- Holds an upright round shell in a robot's base. A moving cable loop runs round the outside of the shell.
- Datum: the waist axis, at the top of a 1.5 mm plastic ring on the base's floor.
- Shell: steel, 228 mm bore, 1.21 mm wall, 131.5 mm high, standing on the datum plane.
- Base: three M5 threads, 120° apart on a 210 mm circle, below the plastic ring.
- An iron pedestal of 92 mm radius stands in the middle.
- Nothing may stick out into the cable's path.
- Load: about 10 N downward at the shell's top, and light rubbing from the cable.
- Dry, with some dust and condensation.
- Yearly need: 600.

Since the cable has the outside, the foot must lie inside the shell. A flat ring does it: 228 mm across to fill the bore, and 193 mm inside, which keeps it 4.5 mm off the pedestal's wall.

That leaves a band 17.5 mm wide. The three 5.5 mm holes have at least 5.7 mm of metal on either side, and an M5 head clears the shell by 4.7 mm.

The load is tiny, so the thickness of 3.04 mm is there for welding and flatness. I cut it by laser from S235, which welds readily to the shell. The stitches go on from above, inside the shell, where they touch neither the cable nor the plastic ring below. Both pieces are zinc plated after welding.

The part in CadQuery (millimetres):

```python
"""Loop guide foot."""

import math
import cadquery as cq

CLEAR_DRILL = {3: 3.4, 4: 4.5, 5: 5.5, 6: 6.6, 8: 9, 10: 11, 12: 13.5}


def polar(radius, angle):
    return radius * math.cos(math.radians(angle)), radius * math.sin(math.radians(angle))


def ring(d, count):
    """A bolt circle whose first and last holes straddle the +x axis; of three holes, one lies on -x."""
    return tuple(polar(d / 2, (k + 0.5) * 360 / count) for k in range(count))


DRUM_BORE_R = 175
FLOOR_ROUND = 3
PEDESTAL_R = (92, 90)
LOOP_GUIDE_R = 114
LOOP_FOOT_T = 3.04
SLIDE_RING = (PEDESTAL_R[0] + FLOOR_ROUND + 1.5, DRUM_BORE_R - FLOOR_ROUND - 1.5)
LOOP_GUIDE_HOLES = ring(210, 3)

foot = (
    cq.Workplane("XY")
    .circle(LOOP_GUIDE_R)
    .circle(SLIDE_RING[0])
    .pushPoints(LOOP_GUIDE_HOLES)
    .circle(CLEAR_DRILL[5] / 2)
    .extrude(LOOP_FOOT_T)
)

result = foot
```
